A patient of up to 135 kg lies on this part of a tilt table from hips to head, and it is wiped with disinfectant after each one. Places are along the table from its hinge, and out from the midline.

It lies on a flat deck that ends at 1,503 mm, glued to a 12 mm plywood board that is screwed down from below. Support is needed from about 640 mm to the head; a fixed bar crosses at 1,727 mm. Arm posts slide past 306 mm out on each side. Safety belts of 38 × 3 mm webbing with a sewn eye come up through the deck at 1,091 mm, about 259 mm out. A pillow with two ribs, each 120 mm long, 11 mm wide and 12 mm deep and 112 mm out, must stay put anywhere between 1,115 and 1,540 mm. Yearly need: 120.

Wiping after every patient speaks against a sewn cover, whose seams hold dirt. I mould the pad in self-skinning foam, so the skin and the shape come out together.

It runs from 640 to 1,700 mm, which leaves 27 mm to the bar. It is 604 mm wide, 4 mm clear of the posts on each side, and narrows at both ends. It is 46 mm thick, with a 14 mm radius round the top. The board lies in a 12 mm recess set in 6 mm from the edge, so its plywood edge is hidden and 34 mm of foam stays above it. The deck ends 197 mm before the pad does. There the board carries alone, and a 10 kg head at the very end stresses it to under 2 N/mm², which plywood bears easily.

Each belt comes up through a 60 × 14 mm slot, wide enough for the sewn eye, into a narrower 8 mm slit in the top. Two more 8 mm slits, 14 mm deep, take the pillow's 11 mm ribs, and the squeeze holds the pillow.

A cloth passes over slits 8 mm wide and 14 mm deep, and they hold dirt as seams do. So the top has only the slits that belts and pillow need, and the belts' slits are just 60 mm long, centred at 1,091 mm, which leaves 11 mm at each end of the 38 mm webbing. The belts' and the pillow's slits have to stay, and a plain wipe still misses the dirt in them, so the cleaning instructions must have them wiped out after each patient, with the pillow off and the cloth over a thin spatula.

CAD program (CadQuery, mm):

```python
"""Body pad. Self-skinned foam; the board lies in its underside."""

import cadquery as cq

BOARD_T = 12
BOARD_MARGIN = 6
BODY_PAD = [(640, 258, 150), (850, 302, 500), (1430, 302, 700), (1700, 215, 90)]  # half outline: x, y, radius
BODY_PAD_H, BODY_PAD_R, SLIT_W, SLIT_DEPTH = 46, 14, 8, 14
SIDE_SLIT, PILLOW_SLIT = (1061, 1121, 262), (1115, 1540, 112)  # from x, to x, y; slits hold dirt, so there are no others
SIDE_LOOP_AT = (1091, 330)
BELT_SLOT_L = 60
BELT_SLOT_W = 14
SIDES = (-1, 1)  # near, far


def outline(corners):
    """A closed wire through corners (x, y, radius)."""
    wire = cq.Wire.makePolygon([cq.Vector(x, y, 0) for x, y, _ in corners], close=True)
    for x, y, r in corners:
        corner = cq.selectors.NearestToPointSelector((x, y, 0)).filter(wire.Vertices())
        wire = wire.fillet2D(r, corner)
    return cq.Workplane("XY").newObject([wire]).toPending()


def mirrored(places):
    return [(x, s * y) for s in SIDES for x, y in places]


BELT_SLOTS = mirrored([(SIDE_LOOP_AT[0], SIDE_SLIT[2] + (SLIT_W - BELT_SLOT_W) / 2)])


def belt_slots():
    """The belts pass here from the deck to the slits in the top"""
    return cq.Workplane("XY").pushPoints(BELT_SLOTS).slot2D(BELT_SLOT_L, BELT_SLOT_W)


def body_outline():
    return outline([(x, -y, r) for x, y, r in BODY_PAD] + BODY_PAD[::-1])


pad = body_outline().extrude(BODY_PAD_H).faces(">Z").edges().fillet(BODY_PAD_R)
pad = pad.cut(body_outline().offset2D(-BOARD_MARGIN).extrude(BOARD_T))

top = cq.Workplane("XY", origin=(0, 0, BODY_PAD_H))
for x0, x1, y in (SIDE_SLIT, PILLOW_SLIT):
    slits = (
        top.pushPoints(mirrored([((x0 + x1) / 2, y)]))
        .slot2D(x1 - x0, SLIT_W)
        .extrude(-SLIT_DEPTH)
    )
    pad = pad.cut(slits)

pad = pad.cut(belt_slots().extrude(BODY_PAD_H - SLIT_DEPTH))

result = pad
```
